The moving part of a linear slide joins four rail blocks and a ball nut to a table above. A fixed dust cover runs lengthwise between carriage and table.

Datum: middle of the slide's underside, x along the travel, in mm.
- Blocks: tops at z 42, 34 wide, centred at x ±33, y ±46, M4 on a 26 square.
- Nut housing: top at z 56, 52 wide, x 0 to 40, M5 at x 8 and 32, y ±20.5.
- Ball nut's flange: x 40 to 50, top flat at z 56.
- Ball screw's supports: 54 wide, top at z 54, at x -185 to -165 and x 216.5 to 232.5. The carriage passes over the first.
- Cover: 150 wide, z 70.5 to 72, edges turned down to z 61.
- Table: seat at z 75, M6 at x ±50, y ±83, two 6 mm dowels at x 0, y ±83.
- The slide's side walls reach z 47 at y ±80.
- Travel ±150 between buffers at x ±220.5.
- Hold-down screws at x ±80 and ±150, y ±20 on the slide's floor must be reachable with the carriage fitted.
- A switch flag on the +x end, on two M3 at y 42 and 50, z 54.
- Load: 540 N down and 125 N m sideways tipping. 300 a year.

The cover passes between carriage and table, so the carriage has to reach round its edges. I mill it from 6061-T6 plate, 130 x 178 mm, with two raised ears that carry the table outside the cover. Grooves 8 mm wide let the cover's turned-down edges run through. The edges keep out spatter that falls from above, but a slot 14 mm high stays open between them and the side walls. Spatter that flies flat can get in there, so rails and screw need wiping down regularly.

An ear takes 125 / 0.166 + 270 = 1,020 N, and the rail below it pushes back with 1,630. The weakest section, the deck beside an access window, 10 mm thick and 9 mm over the ball nut's flange, then sees 1,020 x 56 - 1,630 x 19 = 26,000 N mm over 1,290 mm³, or 20 MPa.

The block pads and the nut housing's seat are cut in one set-up. A 3 mm lip along one side aligns one row of blocks; the other row stands 1 mm clear of its lip, and its screw holes let it shift 0.25 mm either way. Screw heads are sunk to clear the cover.

The ball nut's flange has its top flat at z 56, level with the housing's seat, so under a flat deck it would have no clearance. Turned by the 0.25 mm of play in its screw holes, at radius 19, it would raise a corner of the flat, 13 mm out, by 13 x 0.25 / 19 = 0.17 mm and hold the housing off its seat. So the deck's underside is cut 1 mm higher, to z 57, over a width of 54 mm from x 39 to the +x end; the extra 1 mm of length is for the housing, which can shift 0.25 mm in its screw holes.

A 44 x 54 mm window behind the nut lets a key reach the hold-down screws under the carriage. It stops short of the two at x 150, which lie open once the carriage is moved away. Two M3 threads in the end take the flag. Black anodised.

The model, in CadQuery:

```python
"""Carriage."""

import cadquery as cq

BOTH = (-1, 1)
PITCH = {3: 0.5, 4: 0.7, 5: 0.8, 6: 1, 8: 1.25, 10: 1.5}  # ISO coarse threads
CLEAR = {3: 3.4, 4: 4.5, 5: 5.5, 6: 6.6, 8: 9, 10: 11}  # ISO 273 medium
COUNTERBORE = {4: 8, 5: 9.5, 6: 11, 8: 14}
THREAD_DEPTH = dict(table=13, flag=6)  # blind holes
LEAD_IN = 0.4  # chamfer at the mouth of seats
FLOOR_Z = 14
SHOULDER_Y = (27, 38.5)
RAIL_W = 15
RAIL_AT = SHOULDER_Y[1] + RAIL_W / 2
BLOCK_H = 28
BLOCK_W = 34
BLOCK_HOLES = 26
BLOCKS = [(a * 33, b * RAIL_AT) for b in BOTH for a in BOTH]
DOWEL_D = 6
DOWEL_IN = 10
DOWEL_PRESS = 5.98
HOUSING_Z = (17, 56)
HOUSING_SCREWS = [(x, s * 20.5) for x in (8, 32) for s in BOTH]
HOUSING_SINK = 4  # the nut housing centres on the ball screw, and is tightened with the carriage at the -x end, next to the screw's fixed bearing
CARRIAGE_L, CARRIAGE_W = 130, 178
PAD_Z, PAD_Y = FLOOR_Z + BLOCK_H, (28.5, 66)
LIP_Z, LIP_Y = PAD_Z - 3, (-RAIL_AT - BLOCK_W / 2, RAIL_AT + BLOCK_W / 2 + 1)
WING_Z, DECK_Z, TABLE_Z = 49, 66, 75
GROOVE_Y, GROOVE_Z = (69, 77), 59
BLOCK_SCREWS = [(x + a * BLOCK_HOLES / 2, y + b * BLOCK_HOLES / 2) for x, y in BLOCKS for a in BOTH for b in BOTH]
BLOCK_SINK = 8
HATCH_X, HATCH_L, HATCH_W, HATCH_R = -23, 44, 54, 6
RELIEF_X, RELIEF_Z = 39, 57  # clears the ball nut's flange, as wide as the hatch and open at the +x end
TABLE_Y = 83
TABLE_SCREWS = [(a * 50, b * TABLE_Y) for a in BOTH for b in BOTH]
TABLE_DOWELS = [(0, s * TABLE_Y) for s in BOTH]
FLAG_SCREWS = [(y, 54) for y in (42, 50)]


def block(x, y, z):
    """A box between two values on each axis."""
    return cq.Workplane("XY", origin=(x[0], y[0], z[0])).box(x[1] - x[0], y[1] - y[0], z[1] - z[0], centered=False)


def about(middle, size):
    return middle - size / 2, middle + size / 2


def core(m):
    return round(m - PITCH[m], 2)


def blind_threads(points, m, depth):
    """The tap drill goes three pitches deeper than the thread."""
    return points.cboreHole(core(m), m, depth, depth + 3 * PITCH[m])


def slab(x, y, z, radius):
    """A rectangle with round corners, extruded."""
    return block(x, y, z).edges("|Z").fillet(radius)


def mirrored(half):
    """A symmetric outline from its right half."""
    return [*half, *[(-u, v) for u, v in reversed(half)]]


half = [(PAD_Y[0], HOUSING_Z[1]), (PAD_Y[0], LIP_Z), (PAD_Y[1], LIP_Z), (PAD_Y[1], WING_Z), (CARRIAGE_W / 2, WING_Z), (CARRIAGE_W / 2, TABLE_Z),
        (GROOVE_Y[1], TABLE_Z), (GROOVE_Y[1], GROOVE_Z), (GROOVE_Y[0], GROOVE_Z), (GROOVE_Y[0], DECK_Z)]
carriage = (
    cq.Workplane("YZ")
    .polyline(mirrored(half))
    .close()
    .extrude(CARRIAGE_L / 2, both=True)
    .cut(block(about(0, CARRIAGE_L), LIP_Y, (LIP_Z, PAD_Z)))
    .cut(slab(about(HATCH_X, HATCH_L), about(0, HATCH_W), (HOUSING_Z[1], DECK_Z), HATCH_R))
    .cut(slab((RELIEF_X, CARRIAGE_L), about(0, HATCH_W), (HOUSING_Z[1], RELIEF_Z), HATCH_R))
)

deck = cq.Workplane("XY", origin=(0, 0, DECK_Z))
carriage = (
    carriage.copyWorkplane(deck)
    .pushPoints(BLOCK_SCREWS)
    .cboreHole(CLEAR[4], COUNTERBORE[4], BLOCK_SINK, DECK_Z - PAD_Z)
    .pushPoints(HOUSING_SCREWS)
    .cboreHole(CLEAR[5], COUNTERBORE[5], HOUSING_SINK, DECK_Z - HOUSING_Z[1])
)

table = cq.Workplane("XY", origin=(0, 0, TABLE_Z))
carriage = blind_threads(carriage.copyWorkplane(table).pushPoints(TABLE_SCREWS), 6, THREAD_DEPTH["table"])

# The dowel is tight, and stops where the reamer did.
carriage = (
    carriage.copyWorkplane(table)
    .pushPoints(TABLE_DOWELS)
    .cskHole(DOWEL_PRESS, DOWEL_PRESS + 2 * LEAD_IN, 90, DOWEL_IN)
    .pushPoints(TABLE_DOWELS)
    .hole(DOWEL_D - 0.2, DOWEL_IN + 0.5)
)

end = cq.Workplane("YZ", origin=(CARRIAGE_L / 2, 0, 0))
carriage = blind_threads(carriage.copyWorkplane(end).pushPoints(FLAG_SCREWS), 3, THREAD_DEPTH["flag"])

result = carriage
```
